This is the can of a small geared joint motor. Depths run forward from the rear mounting face.
- Link: six M2.5 screws, 48 mm circle; cable recess 15 mm wide, 2.2 deep, between two, at 270°.
- Stator: 27 mm bore, 43 mm outside, depth 5.45 to 15.75; coils start at 4.3.
- Rotor: 47.6 mm across, depth 5.6 to 18.2.
- Two 5 × 13 × 4 bearings with 15 × 1 flanges, outer faces at 5.5 and 14.3.
- Front plate: 49.98 mm spigot, shoulder at 29.5, O-ring for a 49.5 mm bore at 21.25; three radial M2.5 screws at 25.3, at 30°, 150° and 270°.
- Terminal block: 3 mm wide arc, radius 15.4, 70° between end centres, opposite the cable; it sets the stator's angle.
- Board: 1.1 mm behind the face, M2 screws at ±12.6 mm.
- Cap: 37.6 mm inside, 31.2 across flats, 1 mm sealing cord, M2 screws 35.5 apart. Their holes go through the rear wall outside the cord, and are sealed by threadlocker.
- Loads: 500 N sideways 32 mm ahead, 5.6 N·m, 14 W of stator heat. IP54.
- 3,000 a year.

Heat and mass point to aluminium, and nearly every seat is round, so I turn the can from 6061-T6 bar and mill the rear end. The stator hub is one piece with the rear wall, which gives the heat an unbroken path to the link. The same hub holds both rotor bearings in a 13.02 mm bore, with a shoulder at each end for their flanges.

The side load makes 500 N × 32 mm = 16 N·m at the rear face, or 2 × 16/(6 × 0.024) = 222 N on the worst screw. The shoulder there is 5.2 mm thick. The holes are drilled 4.5 mm deep and stay blind, so no water enters.

The front bore is 50 mm, leaving a 1.5 mm wall. A 20° ramp leads to the 49.5 mm sealing bore, so the O-ring passes the screw holes without touching them. A raised deck carries the board and leaves 0.8 mm round it for the sealing cord. A curved slot through the rear wall takes the terminal block with 0.1 mm a side.

The part in build123d (millimetres):

```python
"""Housing. The can with its stator hub; origin on the rear mounting shoulder, z to the rear, so that depths are negative.

The levels named _Z and _TOP count rearward from the output face, 32 mm ahead of the origin.
"""

from math import cos, radians, sin, tan
from build123d import *

BODY_D, BODY_H = 53, 32
CAP_D = 40
CAP_WALL = 1.2
SEAM_Z = 2.5
PORT_W, PORT_DEPTH = 15, 2.2  # a link on the rear shoulder is notched as wide, for the plug
MOUNTS, REAR_PCD = 6, 48
CAP_SCREW_SPAN = 35.5
SIDE_SCREW_Z, SIDE_SCREW_ANGLES, SIDE_SINK_D = 6.7, (270, 30, 150), 4.8
EDGE = 0.3
FINE_EDGE = 0.2
M2, M2_5, M3 = 2, 2.5, 3
PITCH = {M2: 0.4, M2_5: 0.45, M3: 0.5}
CLEAR = {M2: 2.2, M2_5: 2.7}
REAR_TAP = (M2_5, 3.8, 4.5)  # blind, depth
BOARD_TAP = (M2, 3.4, 4.1)
BEARING_BOND = 0.02
PLANET_W, PLANET_FLOAT = 4, 0.1
RING_FLANGE_T = 1.3
CLAMP_GAP = 0.2  # on both sides of the ring gear's flange, so that the ring screws bear on the output bearings alone
OUTPUT_BEARING, OUTPUT_BEARING_FLANGE = (25, 32, 4), (34, 1)  # a pair, back to back, one on each side of the gears
ROTOR_BEARING, ROTOR_FLANGE, ROTOR_BEARING_GAP = (5, 13, 4), (15, 1), 0.8
WASHER_T = 0.2
FLANGE_T = 1
LEG_H = PLANET_W + 2 * WASHER_T + PLANET_FLOAT
STATOR_BORE = 27
STACK_H = 10
COAT_T = 0.15
WEB_T = 0.8
WEB_RIM_H = 1.8
FINGER_H = 1
WEB_H = WEB_T + WEB_RIM_H + FINGER_H
RUN_GAP = 0.3
GLUE_PLAY = 0.04
TERMINAL_R = 15.4
BLOCK_W = 3
BLOCK_SPAN = 70
BLOCK_PLAY = 0.2
BLOCK_ENDS = (90 - BLOCK_SPAN / 2, 90 + BLOCK_SPAN / 2)
CORD_GAP = 0.8
SEAL_BORE = 49.5
SEAL_RAMP = 20
CAN_BORE, SHOULDER_T, COIL_ROOM_D, REAR_WALL = 50, 5.2, 43, 1.6
HUB_COLLAR_D, HUB_RECESS_D, WELL_D = 29.5, 24, 19
CAP_BORE, CAP_FLATS, CAP_CORNER_R = CAP_D - 2 * CAP_WALL, 31.2, 3.5
DECK_H, DECK_D, DECK_FLATS, DECK_CORNER_R = 1.1, CAP_BORE - 2 * CORD_GAP, CAP_FLATS - 2 * CORD_GAP, CAP_CORNER_R - CORD_GAP
POCKET = (21, 33, 6)
BOARD_SCREWS = [(-12.6, 0), (12.6, 0)]
CAGE_Z = FLANGE_T + OUTPUT_BEARING[2]
LEG_TOP = CAGE_Z + LEG_H
RETAINER_Z = LEG_TOP + OUTPUT_BEARING_FLANGE[1]
RETAINER_TOP = LEG_TOP + OUTPUT_BEARING[2]
RING_TOP = RETAINER_Z - CLAMP_GAP
PLATE_TOP = RING_TOP - RING_FLANGE_T - CLAMP_GAP
WEB_Z = RETAINER_TOP + RUN_GAP
STACK_Z = WEB_Z + WEB_T + WEB_RIM_H
COAT_TOP = STACK_Z + STACK_H + COAT_T
LOW_BEARING_Z = WEB_Z + WEB_H + RUN_GAP
HIGH_BEARING_TOP = LOW_BEARING_Z + 2 * ROTOR_BEARING[2] + ROTOR_BEARING_GAP
CAN_H = BODY_H - SEAM_Z
RAMP_DEPTH, RAMP_L = BODY_H - PLATE_TOP, (CAN_BORE - SEAL_BORE) / 2 / tan(radians(SEAL_RAMP))
CEILING_DEPTH = PORT_DEPTH + REAR_WALL
HUB_DEPTH, COLLAR_DEPTH = BODY_H - STACK_Z, BODY_H - COAT_TOP
HUB_FACE_DEPTH = BODY_H - LOW_BEARING_Z - ROTOR_FLANGE[1]
WELL_DEPTH = BODY_H - HIGH_BEARING_TOP + ROTOR_FLANGE[1]
DOWN = (Align.CENTER, Align.CENTER, Align.MAX)


def polar(r, angle):
    return r * cos(radians(angle)), r * sin(radians(angle))


def radial(r, angle, z):
    """A place on the side wall whose z axis points outward."""
    return Plane((*polar(r, angle), z), x_dir=(0, 0, 1), z_dir=(*polar(1, angle), 0)).location


def section(*corners):
    """Half section of a turned piece, from (diameter, z) corners."""
    with BuildSketch(Plane.XZ) as sketch:
        with BuildLine():
            Polyline([(d / 2, z) for d, z in corners], close=True)
        make_face()
    return sketch.sketch


def rims(piece, *places):
    """The circular edges at (diameter, z)."""
    return [e for e in piece.edges().filter_by(GeomType.CIRCLE) for d, z in places
            if abs(e.radius - d / 2) < 1e-4 and abs(e.arc_center.Z - z) < 1e-4]


def tapped(thread, depth, drilled):
    """A blind tapped hole with a flat floor, down from z = 0."""
    with BuildPart() as hole:
        Cylinder(thread / 2, depth, align=DOWN)
        Cylinder((thread - PITCH[thread]) / 2, drilled, align=DOWN)
        Cone(thread / 2, thread / 2 + FINE_EDGE, FINE_EDGE, align=DOWN)
    return hole.part


def flatted(d, flats, corner):
    """A circle with two flats across x."""
    with BuildSketch() as sketch:
        Circle(d / 2)
        Rectangle(flats, 2 * d, mode=Mode.INTERSECT)
        fillet(sketch.vertices(), corner)
    return sketch.sketch


def block_outline(play=0):
    """The terminal block from above."""
    with BuildLine() as middle:
        CenterArc((0, 0), TERMINAL_R, BLOCK_ENDS[0], BLOCK_SPAN)
    with BuildSketch() as sketch:
        SlotArc(middle.edge(), BLOCK_W + play)
    return sketch.sketch


hub_d, seat_d = STATOR_BORE - GLUE_PLAY, ROTOR_BEARING[1] + BEARING_BOND
with BuildPart() as housing:
    revolve(section(
        (BODY_D, 0), (BODY_D, -CAN_H), (CAN_BORE, -CAN_H), (CAN_BORE, -RAMP_DEPTH), (SEAL_BORE, RAMP_L - RAMP_DEPTH),
        (SEAL_BORE, -SHOULDER_T), (COIL_ROOM_D, -SHOULDER_T), (COIL_ROOM_D, -CEILING_DEPTH), (HUB_COLLAR_D, -CEILING_DEPTH),
        (HUB_COLLAR_D, -COLLAR_DEPTH), (hub_d, -COLLAR_DEPTH), (hub_d, -HUB_DEPTH), (HUB_RECESS_D, -HUB_DEPTH),
        (HUB_RECESS_D, -HUB_FACE_DEPTH), (seat_d, -HUB_FACE_DEPTH), (seat_d, -WELL_DEPTH), (WELL_D, -WELL_DEPTH), (WELL_D, 0)), Axis.Z)
    chamfer(rims(housing, (BODY_D, 0), (CAN_BORE, -CAN_H), (hub_d, -HUB_DEPTH), (seat_d, -HUB_FACE_DEPTH), (seat_d, -WELL_DEPTH)), EDGE)
    chamfer(rims(housing, (BODY_D, -CAN_H)), FINE_EDGE)
    # The deck carries the board, and the cap's gasket round it
    extrude(flatted(DECK_D, DECK_FLATS, DECK_CORNER_R), DECK_H)
    with BuildSketch(Plane.XY.offset(-PORT_DEPTH)):
        RectangleRounded(*POCKET)
        Rectangle(PORT_W, BODY_D, align=(Align.CENTER, Align.MAX))
    extrude(amount=PORT_DEPTH + DECK_H, mode=Mode.SUBTRACT)
    with PolarLocations(REAR_PCD / 2, MOUNTS):
        add(tapped(*REAR_TAP), mode=Mode.SUBTRACT)
    with GridLocations(CAP_SCREW_SPAN, 0, 2, 1):
        Cylinder(M2 / 2, CEILING_DEPTH, align=DOWN, mode=Mode.SUBTRACT)
    with Locations(*[(*at, DECK_H) for at in BOARD_SCREWS]):
        add(tapped(*BOARD_TAP), mode=Mode.SUBTRACT)
    # The terminal block enters this slot, and so clocks the stator
    with BuildSketch(Plane.XY.offset(DECK_H)):
        add(block_outline(BLOCK_PLAY))
    extrude(amount=-DECK_H - COLLAR_DEPTH, mode=Mode.SUBTRACT)
    with Locations(*[radial(BODY_D / 2, a, SIDE_SCREW_Z - BODY_H) for a in SIDE_SCREW_ANGLES]):
        CounterSinkHole(CLEAR[M2_5] / 2, SIDE_SINK_D / 2, BODY_D - CAN_BORE, 90)

result = housing.part
```
